On the disc of a hammering sewer cutter, long teeth break the deposit. Short ones on the spokes crush what is left between them. This is a short one. The datum is the spoke's face.

- Spoke: 32 mm wide, and it must not be drilled through.
- Lug on the spoke: 11 mm along the spoke, 15 mm across it, 8 mm high, corners of 3 mm radius. A blend of 2 mm radius runs round its foot. It has an M6 thread from the top, 8.5 mm deep.
- Cutting edge: a bought carbide tip, 18 × 12 × 6 mm, on the side that leads in the cut. Its edge stands 14 to 18 mm high.
- Loads: 25.1 kN down on the edge, or 4 kN against it.
- It is changed from the front with a hand key, in wet grit.
- Yearly need: 160.

Since the spoke may not be drilled through, the tooth fits over the lug like a cap. The lug takes the side load and a countersunk M6 screw only holds the tooth down.

The block is 17.9 × 32 × 13 mm, as long as the spoke is wide. Its pocket has 0.1 mm of play and is 8.5 mm deep, so the tooth rests on the spoke and not on the lug. A 2 mm chamfer at the pocket's mouth clears the blend at the lug's foot.

A step at the leading end seats the carbide 4 mm above the spoke, with its edge at 16 mm. A full blow there makes 25.1 kN / (18 × 6), or 232 MPa. Only 2.4 mm of steel separates the step from the pocket, but the lug backs it. The heel is chamfered 4 mm.

It is milled from 42CrMo4, which takes the braze.

CAD program (build123d, mm):

```python
"""Low tooth."""

from build123d import *

SLIP = 0.1  # play of a spigot or tooth in its seat
TOOTH = 18
LOW_L = 32
LOW_H = 13
LOW_HEEL = 4
LOW_TIP_W = 6
LOW_TIP_SEAT = 9
LUG_W, LUG_L, LUG_H, LUG_CORNER, LUG_BLEND = 11, 15, 8, 3, 2  # a low tooth is screwed over a lug, so that no hole goes through its spoke
LUG_ROOM = 0.5
LUG_LEAD_IN = LUG_BLEND
M6_HOLE = 6.6
M6_COUNTERSINK = 13.44
SHANK = TOOTH - SLIP

with BuildPart() as tooth:
    Box(SHANK, LOW_L, LOW_H, align=(Align.CENTER, Align.CENTER, Align.MIN))
    chamfer(tooth.edges().group_by(Axis.Z)[-1].sort_by(Axis.Y)[0], LOW_HEEL)
    with Locations((0, LOW_L / 2, LOW_H)):
        Box(TOOTH, 2 * LOW_TIP_W, 2 * LOW_TIP_SEAT, mode=Mode.SUBTRACT)
    with BuildSketch():
        RectangleRounded(LUG_W + SLIP, LUG_L + SLIP, LUG_CORNER)
    extrude(amount=LUG_H + LUG_ROOM, mode=Mode.SUBTRACT)
    chamfer(tooth.faces().sort_by(Axis.Z)[0].inner_wires().edges(), LUG_LEAD_IN)
    with Locations((0, 0, LOW_H)):
        CounterSinkHole(M6_HOLE / 2, M6_COUNTERSINK / 2, counter_sink_angle=90)

result = tooth.part
```
